Two arms per robot join a crosswise tube to the body of a pool cleaner, so that it can be hauled out of the water. One design must serve both sides; 40,000 a year.

Datum: the pivot axis, with depths from the robot's centre plane.
- A pivot pin comes out of the body, 10.7 mm thick at depth 181 and 10.4 at 197, then 8 mm up to 201. It does not turn, but it can be set up to 54 mm either way along the body. At its middle setting the arm swings on it through 186°.
- A 24 mm push button with a 16 mm spring sits on the pin's end. The spring stands on the arm at depth 200, and the button moves 3 mm.
- The tube's socket hangs on a 5 × 26 mm cross pin, 176.5 mm from the pivot at depth 187, lying along the arm. Its two eyes have 8.8 mm radius, and it tilts 16.2° each way. Behind the eyes the socket is 62 mm across and ends in a cone, whose tip stands at depth 181. On one side a hood rises past the arm's end to 195, its inside 28.6 mm from the socket's axis.
- The body stands at depth 167 at pivot height. From 26 mm below it a ledge stands at 187, and the side bows on to 204 further down.

Loads at the cross pin: 125 N along the arm, 75 N sideways. Sun and chlorine.

Sideways load governs: 75 N × 176.5 mm = 13.2 N m at the pivot, against a straight pull of 125 N.

I mould the arm in ASA, for the sun, as a shell open toward the robot. Its skin is about 2.5 mm, and two ribs, 1.7 to 2 mm thick at the free edge and up to 2.4 at the root, run lengthwise inside. That gives a deep section for sideways bending without thick walls, and the smooth face points outward. But the ribs' roots are as thick as the skin, which is 2.2 mm under the sunk panel, so sink marks will show along them outside. The roots must come down to about 1.3 mm, 0.6 of that skin. The shell can spare it: even with no ribs, the sideways load puts about 22 MPa on its open edge beside the hub, some half of ASA's yield stress. The arm widens from 46 mm at the pivot to 56 mm at the tube and bows outward between them, clear of the body.

A hub of 17.5 mm grips the pin over 15.5 mm, with 0.25 mm of play. All 13.2 N m passes through this short bore, so it is the first place to pull-test. Outside it, a 24.7 mm cup holds spring and button.

At the far end two cheeks carry the cross pin. They flare by 17.2°, so the eyes can tilt their full 16.2°. One slide forms the pin's holes. The arm is symmetrical about its length, so turning it over makes the other side.

The model, in CadQuery:

```python
"""Handle arm."""

import math
import cadquery as cq

DRAFT = 0.6
WALL = 3
SKIN = 2.5
SKIN_R = 1.2
ROOT_R = 0.7
HANDLE_REACH = 176.5
ARM = [(0, 0, 23), (169.5, 0, 28)]
ARM_INNER = [(-30, 190.5), (0, 190.5), (78, 198.5), (136, 188.5), (153, 182), (205, 182)]
ARM_OUTER = [(-30, 205), (78, 217), (205, 194)]
ARM_PANEL = [(30, 0, 11), (169.5, 0, 15)]
ARM_CROWN, ARM_HUB, ARM_HUB_D, ARM_CUP, ARM_RIB = 3, 181.5, 17.5, 200, 1.6
BUTTON_D = 24
BUTTON_SEAT = 215
SWIVEL_Y = 187
SWIVEL_ANGLE = 16.2
EYE_R = 8.8
LUG_OUT = 7.2
CHEEK_OUT = 13.6
SWIVEL_PIN_D = 5
RAIL_OUT = 161.4
PIVOT_D = 11.1
SPIGOT_D = 8


def lean(length, angle=DRAFT):
    return length * math.tan(math.radians(angle))


def outline(y, circles, inset=0):
    """A band round two circles (x, z, r) on the x axis, moved in by inset."""
    (x0, _, r0), (x1, _, r1) = circles
    c = (r0 - r1) / (x1 - x0)
    s = math.sqrt(1 - c**2)
    r0, r1 = r0 - inset, r1 - inset
    return (
        cq.Workplane("XZ", origin=(0, y, 0))
        .moveTo(x0 + r0 * c, r0 * s)
        .threePointArc((x0 - r0, 0), (x0 + r0 * c, -r0 * s))
        .lineTo(x1 + r1 * c, -r1 * s)
        .threePointArc((x1 + r1, 0), (x1 + r1 * c, r1 * s))
        .close()
        .val()
    )


def pad(circles, start, end, draft=DRAFT, inset=0):
    """The band extruded along y from start to end, narrowing by its draft."""
    wires = [outline(start, circles, inset), outline(end, circles, inset + lean(end - start, draft))]
    return cq.Workplane(obj=cq.Solid.makeLoft(wires, True))


def oblong(x0, x1, z0, z1, start, end):
    """A block along y from start to end, widening by its draft."""
    width, height, growth = x1 - x0, z1 - z0, 2 * lean(end - start)
    return (
        cq.Workplane("XZ", origin=((x0 + x1) / 2, start, (z0 + z1) / 2))
        .rect(width, height)
        .workplane(offset=start - end)
        .rect(width + growth, height + growth)
        .loft(ruled=True)
    )


def boss(x, z, start, end, d, draft=DRAFT):
    """A round boss or core pin along y, d across at its start, narrowing by its draft."""
    length = abs(end - start)
    return cq.Solid.makeCone(
        d / 2, d / 2 - lean(length, draft), length, cq.Vector(x, start, z), cq.Vector(0, math.copysign(1, end - start), 0)
    )


def sharp_edges(body, above):
    """The edges higher than that in y at which two faces meet sharply."""
    shape = body.val()
    found = []
    for edge in shape.Edges():
        middle = edge.positionAt(0.5)
        if middle.y <= above:
            continue
        faces = edge.ancestors(shape, "Face").Faces()
        if len(faces) == 2 and faces[0].normalAt(middle).cross(faces[1].normalAt(middle)).Length > 0.4:
            found.append(edge)
    return body.newObject(found)


def inboard_of_arm(shift=0):
    points = [(x, y + shift) for x, y in ARM_INNER] + [(ARM_INNER[-1][0], 150), (ARM_INNER[0][0], 150)]
    return cq.Workplane("XY").polyline(points).close().extrude(40, both=True)


def arm_face(inset=0):
    """All that lies inboard of the arm's crowned outer face."""
    sections = []
    for x, y in ARM_OUTER:
        low, high = y - ARM_CROWN - inset, y + ARM_CROWN - inset
        points = [(170, -36), (low, -36), (high, -16), (high, 16), (low, 36), (170, 36)]
        sections.append(cq.Wire.makePolygon([cq.Vector(x, v, z) for v, z in points], close=True))
    return cq.Solid.makeLoft(sections, True)


def arm_body(inset=0):
    return pad(ARM, 180, 225, 1, inset).intersect(arm_face(1.2 * inset))


def button_cup():
    return boss(0, 0, ARM_CUP, 220, BUTTON_D + 0.7, -DRAFT)


def swivel_hole(x0, x1):
    return cq.Workplane("YZ", origin=(x0, SWIVEL_Y, 0)).circle((SWIVEL_PIN_D + 0.25) / 2).extrude(x1 - x0)


def pivot_pin(start, end, play=0):
    """That length of the pivot pin, or with play of the arm's bore."""
    return boss(0, 0, start, end, PIVOT_D + play - 2 * lean(start - RAIL_OUT))


def arm_cheeks():
    """Two cheeks carry the swivel pin, and open toward the socket so that its eyes can rock between them"""
    face, knee, low = EYE_R + 0.3, SWIVEL_Y + 1.6, ARM_INNER[-1][1]
    section = [
        (face - lean(210 - knee), 210),
        (face, knee),
        (face + lean(knee - low, SWIVEL_ANGLE + 1), low),
        (CHEEK_OUT - 0.2, low),
        (CHEEK_OUT + 0.1, 210),
    ]
    return [
        cq.Workplane("XY")
        .polyline([(HANDLE_REACH + side * x, y) for x, y in section])
        .close()
        .extrude(10, both=True)
        .intersect(oblong(140, 210, -LUG_OUT, LUG_OUT, low, 210))
        for side in (1, -1)
    ]


def make_room():
    """The hollow of the arm, less the cup, ribs and cheeks that stand in it."""
    rib, spread, floor = ARM_RIB / 2, LUG_OUT - ARM_RIB / 2, ARM_CUP - WALL
    room = sharp_edges(arm_body(SKIN), ARM_HUB).fillet(SKIN_R)
    room = room.cut(boss(0, 0, floor, 220, BUTTON_D + 5.5, -DRAFT))
    for z in (-spread, spread):
        room = room.cut(oblong(4, HANDLE_REACH - CHEEK_OUT + 1, z - rib, z + rib, 180, 225).cut(inboard_of_arm(3)))
    room = sharp_edges(room, ARM_CUP).fillet(ROOT_R)
    for x0, x1, z0, z1 in ((-30, 0, -rib, rib), (-rib, rib, -30, 30)):
        room = room.cut(oblong(x0, x1, z0, z1, ARM_INNER[0][1] + 1, 225))
    for z in (1 - spread, spread - 1):
        room = room.cut(oblong(HANDLE_REACH + CHEEK_OUT - 1, HANDLE_REACH + 24, z - rib, z + rib, 184, 210))
    for cheek in arm_cheeks():
        room = room.cut(cheek)
    return room


def make_handle_arm():
    floor = ARM_CUP - WALL
    arm = sharp_edges(arm_body(), 190).fillet(2.2)
    for x in (163, 167.5, 172, 176.5):
        z = math.sqrt(ARM[1][2] ** 2 - max(x - ARM[1][0], 0) ** 2) - 0.8
        for side in (1, -1):
            arm = arm.union(boss(x, side * z, 180, 198, 2.8, 1))
    return (
        arm.cut(inboard_of_arm())
        .cut(pad(ARM_PANEL, 195, 225, -1).cut(arm_face(0.8)))
        .cut(make_room())
        .union(boss(0, 0, ARM_CUP, ARM_HUB, ARM_HUB_D))
        .cut(button_cup())
        .cut(boss(0, -BUTTON_D / 2, BUTTON_SEAT - 6, 220, 3, -1))  # a nick in the rim of the cup
        .cut(pivot_pin(ARM_HUB, floor, 0.25))
        .cut(boss(0, 0, ARM_HUB, ARM_HUB + 0.5, PIVOT_D + 0.8, 45))
        .cut(cq.Workplane("XZ", origin=(0, floor, 0)).circle((SPIGOT_D + 0.3) / 2).extrude(-WALL))
        .cut(swivel_hole(HANDLE_REACH - CHEEK_OUT - 2, 205))
    )


result = make_handle_arm()
```
